Each wheel of a tracked pool robot turns on a fixed, hollow plastic stub. This part keeps the wheel from sliding off, and must not work loose however long the wheel rubs on it in either direction.

Datum: the stub's end face, z outward.

- **Stub:** 24 mm outside, 19.7 mm bore. On its axis stands a screw boss, 8.4 mm across, with a 3.4 mm hole. Four ribs, 1.4 mm thick, cross the bore from 0.5 mm below the end.
- **Wheel hub:** round a fixed HDPE bush that ends at z = −0.1, a turning acetal ring of 15 to 18 mm radius that ends at z = −0.3. The wheel's spokes, outside a radius of 17, end at z = −0.5.
- **Wheel cover:** its inside is at z = 16.
- **Load:** 31 N outward when the robot skids on dry ground.
- **Surroundings:** pool water and grit.
- **Quantity:** 400,000 a year.

A plain washer under a screw would hold the wheel, but the hub's rubbing could turn it and undo the screw. So this disc is keyed to the stub.

A ring on its back enters the stub's bore by 3 mm. Cross slots 1.9 mm wide drop over the four ribs, and the ring's chamfered edge helps it find the bore. The hub can now drag on the disc without turning the screw.

The flange has a radius of 19 mm, so it covers the hub's whole end face. It seats on the stub and leaves the hub its 0.3 mm of room. At 2.5 mm thick, with a 4.2 mm screw on top, it stays well inside the wheel cover.

The disc is HDPE, on which the hub already turns at the bush. Acetal would be stiffer, but the hub is acetal too, and without grease that pair wears fast and squeaks. HDPE creeps under the screw's head, so the clamp slackens in time; but the tapping screw still grips the thread it formed in the boss, and the ribs keep the hub's drag off it. Even if all 31 N press on one side of the flange, 12.5 mm out from the screw head's edge, they bend it with 31 × 12.5 / (37 × 2.5² / 6) = 10 MPa, and HDPE yields at about 25 MPa. Injection moulding forms ring, slots and hole in one shot, with no slides.

The part in CadQuery (millimetres):

```python
"""Wheel disc, of HDPE, since the hub that rubs on it is acetal."""

from math import radians, tan
import cadquery as cq

DRAFT = 1
CLEAR = {2.9: 3.4, 3.5: 4.0, 4.2: 4.8}


def slope(angle):
    return tan(radians(angle))


def pad(w, h, tip, root, draft=DRAFT):
    """A rib, lug or pocket along z: w by h at its tip, and wider toward its root."""
    more = abs(root - tip) * slope(draft)
    return (
        cq.Workplane("XY", origin=(0, 0, tip))
        .rect(w, h)
        .workplane(offset=root - tip)
        .rect(w + 2 * more, h + 2 * more)
        .loft(ruled=True)
    )


# its slotted pilot enters the stub
disc = (
    cq.Workplane("XZ")
    .polyline([
        (CLEAR[4.2] / 2, 0), (7.6, 0), (7.7, -3), (9.2, -3), (9.7, -2.4),
        (9.7, 0), (19, 0), (19, 2.5), (CLEAR[4.2] / 2, 2.5),
    ])
    .close()
    .revolve(360, (0, 0, 0), (0, 1, 0))
)
for w, h in ((22, 1.9), (1.9, 22)):
    disc = disc.cut(pad(w, h, 0, -4))

result = disc
```
